This part closes the front of a household flashlight and carries its lens unit. Take the plane of the head's mouth as z = 0, forward positive.

- Head: mouth 60.6 mm inside and 61.6 mm outside. Behind it is a 60 mm bore with a right-hand round thread, pitch 2 mm, standing 0.75 mm inward from z = -7.9 to -2.9, with 1 mm run-outs. The bore continues to z = -10.
- Lens: 48 mm across, front face at z = 14.5. A rubber gasket, 48 × 44 × 2 mm, lies on it and needs 0.4 mm of squeeze, which pushes back with roughly 100 N.
- Retaining ring: enters from behind. Its sprung feet, 58.8 mm across, must catch at z = 0.5; its front end is 50.6 mm across at z = 15.3.
- Reflector mouth: 41 mm; don't shade it.

It is unscrewed by hand for lamp changes and may fall 1 m. Stay within 70 mm across. We need 250,000 a year in bright metal, to match a chromed head.

One thin shell can do all of this, so I draw it from 0.5 mm brass, pierce the front, neck the skirt, roll the thread, then buff and chrome it.

The skirt is 58.2 mm outside. Its thread stands out 0.75 mm, which leaves 0.15 mm a side in the head for plating and ovality. It runs from z = -8.9 to -1.6, so the head's whole thread is used: 2.0 turns, counted from the middle of the run-outs. That is few, but the shoulder seating on the mouth steadies it.

The skirt's bore is 57.2 mm, so the ring's feet close by 0.8 mm a side on the way in and spring out behind the shoulder at z = 0.5. Its inner corner is rounded, so the ring's hold needs a test.

The wall tapers forward to a lip whose inner face lies at z = 16.1. That leaves the gasket 1.6 mm, the squeeze asked. The 42 mm opening clears the reflector's mouth and covers the gasket.

CAD program (FreeCAD, mm):

```python
"""Bezel."""

import FreeCAD as App
import Part
from FreeCAD import Vector
from math import atan2, ceil, cos, radians, sin, tan

SHELL = 0.5
BEZEL_PITCH = 2
THREAD_DEEP, THREAD_PLAY, RUN_OUT = 0.75, 0.15, 1  # the play, a side, takes the plating and a shell's ovality
HEAD_R = 30.5
BEZEL_L = 16.6
SHOULDER_CORNER_R = 31.3
FOLD_R = 0.2
FRONT_R = 25.8
FRONT_EDGE_R = 2.5
SKIRT_R, SKIRT_THREAD, APERTURE_D = HEAD_R - SHELL - THREAD_PLAY - THREAD_DEEP, (-8.9, -1.6), 42


def outline(corners):
    """A face through corners (x, y) or (x, y, radius)."""
    points = [Vector(c[0], 0, c[1]) for c in corners]
    bends = []
    for c, before, p, after in zip(corners, points[-1:] + points, points, points[1:] + points[:1]):
        start, end, arc = p, p, []
        if c[2:]:
            r = c[2]
            u, v = (before - p).normalize(), (after - p).normalize()
            half = u.getAngle(v) / 2
            start, end = p + u * (r / tan(half)), p + v * (r / tan(half))
            middle = p + (u + v).normalize() * (r / sin(half) - r)
            arc = [Part.Arc(start, middle, end).toShape()]
        bends.append((start, end, arc))
    edges = []
    for (_, end, arc), (following, _, _) in zip(bends, bends[1:] + bends[:1]):
        edges += arc + [Part.makeLine(end, following)]
    return Part.Face(Part.Wire(edges))


def beside(line, t):
    """The other face of a sheet, t to the left of a line of corners."""
    ways = [atan2(b[1] - a[1], b[0] - a[0]) for a, b in zip(line, line[1:])]
    other = []
    for c, before, after in zip(line, ways[:1] + ways, ways + ways[-1:]):
        turn = atan2(sin(after - before), cos(after - before))
        way, shift = before + turn / 2, t / cos(turn / 2)
        other.append((c[0] - shift * sin(way), c[1] + shift * cos(way), *(r - t if turn > 0 else r + t for r in c[2:])))
    return other


def sheet(line, t):
    """The section of a sheet that lies to the left of a line of corners."""
    return outline(line + beside(line, t)[::-1])


def revolved(section):
    return section.revolve(Vector(0, 0, 0), Vector(0, 0, 1), 360)


def rolled_thread(r, deep, pitch, start, end):
    """Faces of a shell of outer radius r, open at its end, with a right-hand thread rolled out of it (deep > 0) or into it: each section is a ring, off centre by half the depth."""
    steps, rings = ceil(8 * (end - start) / pitch), []
    for k in range(steps + 1):
        z = start + (end - start) * k / steps
        rise, turn = deep / 2 * sin(radians(90 * min(RUN_OUT, z - start, end - z) / RUN_OUT)) ** 2, radians(360 * z / pitch)
        centre = Vector(abs(rise) * cos(turn), abs(rise) * sin(turn), z)
        rings.append([Part.Wire(Part.makeCircle(r + rise - t, centre, Vector(0, 0, 1))) for t in (0, SHELL)])
    walls = [face for side in zip(*rings) for face in Part.makeLoft(list(side), False, False, False, 8).Faces]
    return walls + Part.makeFace(rings[0], "Part::FaceMakerBullseye").Faces


BEZEL_FRONT = [(FRONT_R, BEZEL_L, FRONT_EDGE_R), (APERTURE_D / 2, BEZEL_L)]

body = revolved(
    sheet([(SKIRT_R, SKIRT_THREAD[1]), (SKIRT_R, 0, FOLD_R), (SHOULDER_CORNER_R, 0, FOLD_R + SHELL), *BEZEL_FRONT], SHELL)
)
# the body is open where the thread carries on from it
faces = [face for face in body.Faces if face.CenterOfMass.z > SKIRT_THREAD[1] + 0.01]
faces += rolled_thread(SKIRT_R, THREAD_DEEP, BEZEL_PITCH, *SKIRT_THREAD)
for face in faces:
    face.limitTolerance(1e-5)
bezel = Part.Solid(Part.Shell(faces))

result = bezel
Part.show(result)
```
